- Connects the rod of a small linear actuator to a finger's crank in a robot hand.
- Two unhardened steel pins (ISO 2338) of 3 mm, 8 apart.
- The rod's fork is 2.7 wide, and its floor lies 2.9 behind the pin's axis. The crank's slot is 6 wide.
- 70 N in use and 100 N at most, with the crank swinging 80°; greased.
- The actuator cannot be driven back, and is damaged above 400 N. When a finger is knocked, this cheap piece must give way first, well below that.
- Play at the pins is felt at the fingertip, so keep it small.
- 1,200 a year.

The link is a bearing and a fuse at once. Phosphor bronze runs well on greased steel pins and bends before it breaks. I laser cut it from half-hard sheet, 2.5 thick, which leaves 0.2 mm in the fork, and ream the eyes to 3.03. At 70 N they bear 70 / (2.5 × 3) = 9 MPa.

The body is 5.4 wide. A notch from one side leaves a neck of 1.6, whose middle lies 1.9 mm off the line of the pins, so a push also bends it. At 100 N the neck sees 25 MPa direct and 178 MPa in bending, and springs back.

At 280 N the moment is 530 N mm. A 2.5 × 1.6 section turns fully plastic there if the sheet yields near 350 MPa, and the link folds. That load varies with the sheet's hardness, so each batch should be tested.

The neck alone protects the actuator only against a push. A knock that closes the finger pulls the link, and with two whole eyes the neck is drawn into line: after about 0.5 mm the load passes 400 N, and a straight neck carries 350 × 2.5 × 1.6 = 1400 N. The crank's eye therefore has a mouth 2.6 wide through its outer end, so that a pull spreads the two jaws and frees the pin. I mill the mouth after reaming, so that the reamer runs in a whole eye. The pin then lies on the mouth's two edges, 60° off the pull, and each edge bears as much as the whole pull. The weaker jaw is 1.24 thick, between eye and notch, and the force passes 1.9 mm from its middle. It turns plastic at 350 × 2.5 × 1.24² / 4 = 336 N mm, which is a pull of about 180 N, or 280 N with a friction of 0.15. At 100 N it sees some 325 MPa, barely under the yield. Under a pull the pin also sinks 0.015 mm further than in a whole eye, which adds to the play; a grip pushes the link, and bears on the eye's closed side. The batch test should cover the pull too: 100 N must leave the mouth as it was, and the pin must come free well below 400 N.

CAD program (CadQuery, mm):

```python
"""Drive link. Joins the actuator's rod to the crank. Its neck lies beside the line of the pins, and folds when a knock pushes on it, before anything else gives. When a knock pulls, the crank's pin leaves its eye by the mouth."""

import cadquery as cq

PIN_PLAY = 0.03  # in a reamed eye
LINK_T = 2.5
DRIVE_LINK_L, DRIVE_NECK, LINK_EYE = 8, 1.6, 5.4
DRIVE_MOUTH = 2.6  # narrower than the pin, which spreads it under a hard pull
PIVOT_D = 3 + PIN_PLAY

DRIVE_EYES = [(0, 0), (DRIVE_LINK_L, 0)]  # the rod's and the crank's

result = (
    cq.Workplane("XY")
    .moveTo(DRIVE_LINK_L / 2, 0)
    .slot2D(DRIVE_LINK_L + LINK_EYE, LINK_EYE)
    .extrude(LINK_T)
    .moveTo(DRIVE_LINK_L / 2, DRIVE_NECK + LINK_T / 2)
    .slot2D(LINK_EYE + LINK_T, LINK_T, 90)
    .cutBlind(LINK_T)
    .pushPoints(DRIVE_EYES)
    .circle(PIVOT_D / 2)
    .cutBlind(LINK_T)
    .moveTo(DRIVE_LINK_L + LINK_EYE / 2, 0)
    .rect(LINK_EYE, DRIVE_MOUTH)
    .cutBlind(LINK_T)  # the mouth, out through the end
)
```
